- Job: joins one core of a toy motor's lead to a battery-box port, and passes the line up to a second plug stacked on top.
- Datum: z = 0 is the port's face, y = 0 the port blade's centre; the lead comes from +y.
- Port blade: 0.4 thick, 1.2 wide along y, 1.6 high, in the contact's own plane. A wall 1.7 high surrounds it, 1.4 away each way in y.
- Two studs, 1.7 high, lie under y = −10.4 to −5.6.
- Plug body: a slot 0.37 wide, y = −8.5 to 5.6, z = 3.9 to 5.2, open below. A slot 1.2 long at y = 0 goes on through the roof to z = 6.4.
- Above z = 6.4 it repeats the port blade.
- Lead core: 1.3 over its insulation, axis at z = 3.2, ending at y = 3.4.
- Neighbouring contacts: 1.8 pitch.
- Contact force at least 1 N; 0.45 A running, 1.3 A at a stall.
- 600,000 a year.

One piece has to be spring, cable terminal and blade. Phosphor bronze strip, 0.4 mm thick, springs and conducts, and at this number it is blanked, bent once, tumbled and tinned.

The outline is a hairpin. Its spine is pressed into the 0.37 mm slot. The spring arm runs back beneath it at z = 2.1, clear of the studs and the port's wall, and only its toe drops into the port. The toe is bent 45°, so the blade slides under it and pushes the arm 0.4 mm aside.

A short arm would be stiff and overstressed; this one is 7.2 mm long. At an estimated 1.2 N its root sees 1.2 × 7.2 / 0.032 = 270 MPa. The force is to be measured.

Two spikes, 1.1 mm long, the first at the core's end, reach 0.4 mm past its axis, so the lead needs no stripping or solder. The upper blade has 0.12 mm barbs that bite in the roof.

The part in FreeCAD (millimetres):

```python
"""Plug contact. Drawn flat and unsprung: x here is the brief's y, y is the brief's z, and z runs across the row of contacts. Its toe is bent toward this +z, sideways in the plug, and leads the arm aside onto the port's blade."""

import FreeCAD as App
import Part
from FreeCAD import Vector

U = 8
PLATE = 3.2
ROOF = 1.2
STUD_H = 1.7
CONTACT_T = 0.4
CONTACT_W = 1.2
CONTACT_BARB = 0.12
CONTACT_H = STUD_H - 0.1
SPRING_L, SPRING_Z, SPINE_Z = 7.2, 2.1, 3.9  # a port's blade presses the plug's spring arm 0.4 aside, with 1.2 N at 270 MPa
KNEE_Y, KNEE_R, KNEE_ANGLE, TOE_L = 1.3, 0.8, 45, 0.45
SPIKE_Y, SPIKE_W, SPIKE_H = (7.4, 9), 1, 1.1  # they pierce the lead's core
PLUG_H = 2 * PLATE


def plug_contact_outline(toe=0.0):
    """A hairpin. Its spring arm ends in the toe; its spine lies under the plug's roof, with two spikes for the lead and a barbed blade for the next plug."""
    roof, top, w, root = PLUG_H - ROOF, PLUG_H + CONTACT_H, CONTACT_W / 2, -SPRING_L
    arm = [(root - CONTACT_W, SPRING_Z), (-w, SPRING_Z), (-w, toe), (w, toe), (w, SPRING_Z + CONTACT_W), (root, SPRING_Z + CONTACT_W), (root, SPINE_Z)]
    spikes = [(y - U / 2 + k * SPIKE_W / 2, SPINE_Z - (k == 0) * SPIKE_H) for y in SPIKE_Y for k in (-1, 0, 1)]
    blade = [(w, roof), (w, roof + 0.4), (w + CONTACT_BARB, roof + 0.4), (w, roof + 1), (w, top - 0.2), (w - 0.2, top)]
    return arm + spikes + [(spikes[-1][0], roof)] + blade + [(-x, y) for x, y in blade[::-1]] + [(root - CONTACT_W, roof)]


knee, knee_axis = Vector(0, KNEE_Y, CONTACT_T + KNEE_R), Vector(-1, 0, 0)
points = [Vector(x, y, 0) for x, y in plug_contact_outline(KNEE_Y)]
piece = Part.Face(Part.makePolygon(points + points[:1])).extrude(Vector(0, 0, CONTACT_T))
end = min(piece.Faces, key=lambda f: f.CenterOfMass.y)
bend = end.revolve(knee, knee_axis, KNEE_ANGLE)
toe_dir = App.Rotation(knee_axis, KNEE_ANGLE).multVec(Vector(0, -1, 0))
toe = end.rotated(knee, knee_axis, KNEE_ANGLE).extrude(toe_dir * TOE_L)

result = piece.multiFuse([bend, toe]).removeSplitter()
Part.show(result)
```
